An open wafer rack has two end plates, 124 mm apart, tied along their lower edges by four of these. Two also serve as feet, with their axes 2.5 mm above the bench; the other two run along the lower corners of the sides, where a hand may press with 100 N at mid-length. One M2 screw comes through each plate on the axis and reaches 3 mm into the end, and the fitter needs some way to stop the piece from turning while he tightens it. The loaded rack weighs 10 N. It is baked at 550 °C and washed in water and isopropanol, so no hole may trap liquid. At 300 racks a year, 1,200 are needed.

A foot that touches the bench with its axis 2.5 mm up is 5 mm across, and using that size for all four gives one piece. It is cold-drawn 316 bar at stock diameter, so the lathe only faces the ends to 124 mm, chamfers them by 0.2 mm and drills.

With free ends, 100 N at the middle gives 3,100 N·mm ÷ 12.3 mm³ = 250 MPa. That is above what annealed 316 stands, hence the drawn bar.

Each end is tapped M2 for 5 mm, and the core hole runs on to 7 mm. A 1.5 mm cross hole, 6.2 mm from the end, opens the bottom of that hole so that liquid drains. It opens on one side only, so the fitter must tighten the rod with both cross holes facing inward and 45° down: straight down, those of the feet would sit on the bench. The same hole takes a pin that holds the rod against the screwdriver.

CAD program (OpenSCAD, mm):

```openscad
// Rod.

$fn = 96;

INSIDE_L = 124;  // between the plates: the length of every rod
EDGE_BREAK = 0.2;
ROD_D = 5;
VENT_D = 1.5;  // drains a rod's tapped hole, and takes a pin that holds the rod against the key
VENT_AT = 6.2;
SCREW_D = 2;
SCREW_PITCH = 0.4;
TAP_DEPTH = 5;
DRILL_DEPTH = 7;
CORE_D = SCREW_D - SCREW_PITCH;

eps = 0.01;

module rod_vents(diameter, length) {
    for (s = [-1, 1])
        translate([0, 0, s * (length / 2 - VENT_AT)])
            rotate([0, 90, 0])
                cylinder(d = VENT_D, h = diameter / 2 + eps);
}

// A tapped hole, and the core hole that runs on under it.
module blind_thread() {
    translate([0, 0, -TAP_DEPTH])
        cylinder(d = SCREW_D, h = TAP_DEPTH + eps);
    translate([0, 0, -DRILL_DEPTH])
        cylinder(d = CORE_D, h = DRILL_DEPTH + eps);
}

module chamfered_cylinder(r, h, c) {
    rotate_extrude()
        polygon([
            [0, -h / 2],
            [r - c, -h / 2],
            [r, -h / 2 + c],
            [r, h / 2 - c],
            [r - c, h / 2],
            [0, h / 2]
        ]);
}

module rod(diameter, length) {
    difference() {
        chamfered_cylinder(diameter / 2, length, EDGE_BREAK);
        for (a = [0, 180])
            rotate([a, 0, 0])
                translate([0, 0, length / 2])
                    blind_thread();
        rod_vents(diameter, length);
    }
}

rod(ROD_D, INSIDE_L);
```
